- Keeps a 12 mm test finger off three contacts that stay live at 690 V when the fuse carrier is removed.
- Datum: middle bar's front face; y up, z outward. Contacts at x = -33, 0, 33, from y = -32.5 down, up to z = 66.7.
- Fuse blades, 6 mm thick, swing out about an axis at y = -68, z = 58. Shut, they end at y = -39.2, and the fuse bodies at -27.
- Switch body: wall tops at z = 67; inner faces at x = ±47.7 with catch windows, upper edges at z = 54.5, at y = -45 and -87.5; barriers at x = ±16.5, as high as the walls, but only up to z = 52 beyond y = -91.6, where this part's end wall stands astride them; from y = -34 up they rise through this part as fins. At y = -45 each wall has a notch for a screwdriver, 4 mm wide, from its top down to z = 58.
- The carrier's cheeks sweep outside |x| = 50.4, from y = -81 to -32.
- The open carrier stops on this part at z = 71, x = ±16.5, y = -90.5 to -85.5, with 517 N at each place.
- A touch guard, back face at z = 59, ends at y = -98; the part must stay on until it is off, and then need a tool.
- 4,000 a year.

Distance is the protection here, so the live contacts sit deep behind narrow slots. Each slot is 6.3 mm wide for a 6 mm blade. It runs to y = -46.5, because the blade moves toward the hinge as it swings out.

An apron 2.5 mm thick starts at y = -27.1, 5.4 mm in front of the contact. A hood rises to z = 73.5, about 7 mm above it, rounded about the hinge so that the fuse clears it. Ribs behind the apron stop a contact from creeping forward by more than 0.2 mm. The finger's margin is still small and must be tried on first mouldings.

The carrier's heels land on a raised panel at z = 71. Ribs under it stand right on the body's barriers, so the 517 N goes down into them and does not bend the 2 mm cover.

It is moulded in PA6-GF30 V0. Two of its four snap legs have square barbs, which let go only to a screwdriver pushed through small slots. Lugs behind the guard hold it until then.

The model, in build123d:

```python
"""Lower shroud."""

from build123d import *

DRAFT = 0.5
CUT = Mode.SUBTRACT
GUARD_BACK = 125
FIELD_HALF = 98
PHASE_FACE = 66
SWITCH_HALF_W = 52.75
SWITCH_WAIST = 50.2
POLE_PITCH = 33
POLES = (-POLE_PITCH, 0, POLE_PITCH)
BARRIERS = (-POLE_PITCH / 2, POLE_PITCH / 2)
SWITCH_WALL = 2.5
BARRIER_STEP = 52
FIN_FOOT = {1: 36.5, -1: 34}
STRAP_T = 3
STRAP_Z = 31
STRAP_TOP = STRAP_Z + STRAP_T
DECK_TOP = STRAP_TOP + SWITCH_WALL
BAY_ENDS = {1: 29.5, -1: 27.1}
BAY_WALLS = {1: 1.3, -1: 1.7}
BAY_SILL = 50
SHROUD_Z, SHROUD_T, SHROUD_END = 67, 2, 94
PANEL_Z, PANEL_HALF, PANEL_Y = 71, 49.5, (56, 91)
PRY_NOTCH_W = 10
FLAP_HALF, FLAP_ROOT, FLAP_SLIT = 11, 64, 2.6
JAW_RIB_X, JAW_RIB_T, JAW_RIB_H = 9, 1.5, 6
SHROUD_CATCH_Y, SHROUD_CATCH_Z, SHROUD_CATCH_W, SHROUD_BARB, SHROUD_RAMP = (45, 87.5), 54.5, 6, 0.8, 0.7
SHROUD_SIDES = {1: SWITCH_HALF_W, -1: SWITCH_WAIST}  # of the base, under the upper and the lower shroud
RELEASE_W = 4
SHROUD_LUG_W, SHROUD_LUG_TOP = 7, GUARD_BACK - PHASE_FACE - 0.5  # behind the guard
BLADE_SLOT, BLADE_SLOT_ENDS, BLADE_LEAD_IN = 6.3, {1: 42, -1: 46.5}, 1
HOOD_HALF, HOOD_TOP, LIVE_APRON_T = 5.7, 73.5, 2.5  # over the live jaws
CHUTE_HALF, CHUTE_END, CHUTE_TOP, CHUTE_VENT_W, DUCT_END = 10.7, 50, 82, 10, 57.5
ARC_PLATE_W = 18
ARC_PLATE_L = 16
ARC_PLATE_T = 1
ARC_PLATE_Z = (70.5, 74, 77.5)
CHUTE_START, ARC_GROOVE_X, ARC_GROOVE_DEPTH = CHUTE_END - SHROUD_T - ARC_PLATE_L, ARC_PLATE_W / 2 + 0.2, 1.5
BLADE_T = 6
JAW_EDGES = {1: 31, -1: 32.5}
JAW_PLAY = 0.2
PIVOT_Y = -68
PIVOT_Z = 58
CHEEK_ROOM = (-81, -32)
ORIGIN = [(0, 0)]
AT_POLES = [(x, 0) for x in POLES]
AT_BARRIERS = [(x, 0) for x in BARRIERS]


def rect(x0, x1, y0, y1, r=0, at=ORIGIN):
    with BuildSketch() as sketch:
        with Locations(*at), Locations(((x0 + x1) / 2, (y0 + y1) / 2)):
            if r:
                RectangleRounded(abs(x1 - x0), abs(y1 - y0), r)
            else:
                Rectangle(abs(x1 - x0), abs(y1 - y0))
    return sketch.sketch


def disc(d, at=ORIGIN):
    with BuildSketch() as sketch:
        with Locations(*at):
            Circle(d / 2)
    return sketch.sketch


def poly(points, r=0, at=ORIGIN):
    clockwise = sum((b[0] - a[0]) * (b[1] + a[1]) for a, b in zip(points, [*points[1:], points[0]])) > 0
    with BuildSketch() as sketch:
        with Locations(*at):
            Polygon(*(points[::-1] if clockwise else points), align=None)
        if r:
            fillet(sketch.vertices(), r)
    return sketch.sketch


def with_mirror(points):
    """The right half of an outline, followed by its left half."""
    return [*points, *((-x, y) for x, y in reversed(points) if x)]


def pad(sketch, start, end, draft=DRAFT, plane=Plane.XY, mode=Mode.ADD, r=0):
    """Extrudes a sketch between two heights over a plane. It narrows toward the end by its draft, and r rounds the end's edges."""
    solids = extrude(sketch, amount=abs(end - start), mode=Mode.PRIVATE).solids()
    if draft:
        solids = [solid.draft(solid.faces().sort_by(Axis.Z)[1:-1], Plane.XY, draft) for solid in solids]
    if r:
        solids = [solid.fillet(r, solid.faces().sort_by(Axis.Z)[-1].edges()) for solid in solids]
    prism = Part(list(solids))
    if end < start:
        prism = mirror(prism, Plane.XY, mode=Mode.PRIVATE)
    return add(plane.offset(start) * prism, mode=mode)


def pocket(sketch, start, end, draft=DRAFT, plane=Plane.XY, r=0):
    return pad(sketch, start, end, draft, plane, CUT, r)


def across(section, half, mode=Mode.ADD):
    """Extrudes a section in Y and Z to both sides along X."""
    return pad(section, -half, half, 0, Plane.YZ, mode)


def switch_outline(inset, y0, y1):
    """Plan of the switch. Its lower part is set in at the sides, where the carrier's cheeks swing."""
    wide, narrow, step = SWITCH_HALF_W - inset, SWITCH_WAIST - inset, CHEEK_ROOM[1] + inset
    return poly(with_mirror([(wide, y1), (wide, step), (narrow, step), (narrow, y0)]), 0.6)


def beside_poles(x, y=0):
    return [(pole + s * x, y) for pole in POLES for s in (-1, 1)]


def blade_slot(width, start, end, at=ORIGIN):
    return rect(-width / 2, width / 2, start, end, (width - BLADE_T) / 2 + 0.5, at)


def chute_hollows():
    """Rooms of the arc chutes, with grooves for the plates and vents into the ducts"""
    mouth, back, room = -CHUTE_START, SHROUD_T - CHUTE_END, ARC_GROOVE_X - ARC_GROOVE_DEPTH
    plates = [(x, z) for x in POLES for z in ARC_PLATE_Z]
    with BuildPart() as hollows:
        pad(rect(-room, room, SHROUD_Z + SHROUD_T, CHUTE_TOP - SHROUD_T, at=AT_POLES), mouth, back, DRAFT, Plane.XZ)
        pad(rect(-ARC_GROOVE_X, ARC_GROOVE_X, 0, ARC_PLATE_T + 0.2, at=plates), mouth, back, 0, Plane.XZ)
        pad(rect(-CHUTE_VENT_W / 2, CHUTE_VENT_W / 2, ARC_PLATE_Z[0], ARC_PLATE_Z[-1] + ARC_PLATE_T + 0.2, at=AT_POLES), back, -CHUTE_END, 0, Plane.XZ)
    return hollows.part


def chute_ducts():
    """Ducts behind the vents, open to the back"""
    half = JAW_RIB_X - JAW_RIB_T / 2
    with BuildPart() as ducts:
        pad(rect(-half, half, CHUTE_END - 0.15, DUCT_END - SHROUD_T, at=AT_POLES), SHROUD_Z, CHUTE_TOP - SHROUD_T)
    return ducts.part


def shroud_leg(s, ramp):
    """Section of a snap leg. With a ramp its barb lets go at a pull; without one it must be pressed in"""
    face, inner, tip = SHROUD_Z + SHROUD_T, SHROUD_SIDES[s] - SWITCH_WALL - 0.2, SHROUD_CATCH_Z - 3.5
    shoulder = [] if ramp else [(inner + SHROUD_BARB, SHROUD_CATCH_Z)]
    return [(inner - 1.6, face), (inner, face), (inner, SHROUD_CATCH_Z), *shoulder, (inner + SHROUD_BARB, SHROUD_CATCH_Z - SHROUD_RAMP), (inner - 0.3, tip), (inner - 1.4, tip)]


s = -1  # the switch's lower end; what is written for s > 0 belongs to the shroud at its upper end, and is not built here

face, inner, edge = SHROUD_Z + SHROUD_T, SHROUD_SIDES[s] - SWITCH_WALL - 0.2, SWITCH_HALF_W - 0.3
start, slot_end, bay = BAY_ENDS[s], BLADE_SLOT_ENDS[s], (POLE_PITCH - SWITCH_WALL) / 2 - 0.2
plan, apron, mouth = rect(-edge, edge, start, SHROUD_END, 0.6), BAY_WALLS[1], CHUTE_TOP
if s < 0:
    plan = switch_outline(0.3, -SHROUD_END, -start) + rect(-edge, edge, -SHROUD_END, CHEEK_ROOM[0], 0.6)
    apron, mouth = LIVE_APRON_T, HOOD_TOP
ends = [(x, s * SHROUD_END) for x in POLES]
with BuildPart() as shroud:
    pad(plan, SHROUD_Z, face, 0)
    pocket(rect(-SWITCH_WALL / 2, SWITCH_WALL / 2, 0, s * (FIN_FOOT[s] + 0.3), at=AT_BARRIERS), SHROUD_Z, face, 0)
    # Raised panel, on ribs over the barriers
    pad(rect(-PANEL_HALF, PANEL_HALF, s * PANEL_Y[0], s * PANEL_Y[1], 1.5), face, PANEL_Z, 10)
    pocket(rect(2.5 - PANEL_HALF, PANEL_HALF - 2.5, s * (PANEL_Y[0] + 2.5), s * (PANEL_Y[1] - 3.5), 1), SHROUD_Z, PANEL_Z - SHROUD_T, 0)
    pad(rect(-1, 1, s * PANEL_Y[0], s * PANEL_Y[1], at=AT_BARRIERS), SHROUD_Z, face, 0)
    if s > 0:
        pocket(rect(-PRY_NOTCH_W / 2, PRY_NOTCH_W / 2, PANEL_Y[1] - 1, PANEL_Y[1] + 0.8), PANEL_Z, SHROUD_Z, 0)
    # End wall, astride the barriers, with a break-out flap for each cable
    pad(rect(0.3 - inner, inner - 0.3, s * (SHROUD_END - SHROUD_T), s * SHROUD_END), SHROUD_Z, DECK_TOP + 1)
    pocket(rect(-FLAP_SLIT / 2, FLAP_SLIT / 2, -3, 3, at=beside_poles(FLAP_HALF, s * SHROUD_END)), DECK_TOP, FLAP_ROOT)
    pocket(rect(-FLAP_HALF, FLAP_HALF, -0.6, 0.6, at=ends), FLAP_ROOT - 1, FLAP_ROOT, 0)
    pocket(rect(-1.5, 1.5, -3, 3, at=[(x, s * SHROUD_END) for x in BARRIERS]), DECK_TOP, BARRIER_STEP + 0.3)
    # Two lugs reach behind the touch guard, so that the shroud comes off only after it
    pad(rect(-SHROUD_LUG_W / 2, SHROUD_LUG_W / 2, s * (SHROUD_END - 1), s * (FIELD_HALF + 3), at=AT_BARRIERS), SHROUD_LUG_TOP, SHROUD_LUG_TOP - SHROUD_T, 0)
    # Aprons before the jaws, ribs beside them, and four snap legs
    pad(rect(-bay, bay, s * start, s * (start + apron), at=AT_POLES), SHROUD_Z, BAY_SILL + 0.3)
    pad(rect(-JAW_RIB_T / 2, JAW_RIB_T / 2, s * (start + 0.5), s * PANEL_Y[0], at=beside_poles(JAW_RIB_X)), SHROUD_Z, SHROUD_Z - JAW_RIB_H)
    for side in (-1, 1):
        for y, ramp in zip(SHROUD_CATCH_Y, (s > 0, True)):
            pad(poly([(side * x, z) for x, z in shroud_leg(s, ramp)]), -s * y - SHROUD_CATCH_W / 2, -s * y + SHROUD_CATCH_W / 2, 0, Plane.XZ)
    if s > 0:
        # Arc chutes. A duct turns each one's gas back into its own pole, from which it leaves behind the guard
        pad(rect(-CHUTE_HALF, CHUTE_HALF, CHUTE_START, DUCT_END, at=AT_POLES), face, CHUTE_TOP)
        add(chute_hollows(), mode=CUT)
        add(chute_ducts(), mode=CUT)
    else:
        # Ribs behind the aprons line the slots, and keep the live jaws at their distance
        pad(rect(-HOOD_HALF, HOOD_HALF, -start - 1, JAW_PLAY - JAW_EDGES[s], at=AT_POLES), SHROUD_Z, BAY_SILL + 0.3)
        # Hoods keep a finger from the live jaws; they are rounded off about the pivot, for the link's swing
        pad(rect(-HOOD_HALF, HOOD_HALF, -start, -slot_end - SHROUD_T - 0.5, 1, AT_POLES), face, HOOD_TOP)
        swing = disc(2 * (-start - PIVOT_Y), [(PIVOT_Y, PIVOT_Z)])
        across(rect(-slot_end, 0, PIVOT_Z, HOOD_TOP) - swing, edge, CUT)
        # Ways for a screwdriver to the square barbs
        for side in (-1, 1):
            pocket(rect(side * inner, side * edge, -RELEASE_W / 2, RELEASE_W / 2, at=[(0, -SHROUD_CATCH_Y[0])]), SHROUD_Z, face, 0)
    # Slots for the blades, with a lead-in
    slots = blade_slot(BLADE_SLOT, s * (start - 5), s * slot_end, AT_POLES)
    for end in (BAY_SILL, mouth):
        pocket(slots, SHROUD_Z, end, -DRAFT)
    pocket(slots, mouth - BLADE_LEAD_IN, mouth, -45)

result = shroud.part
```
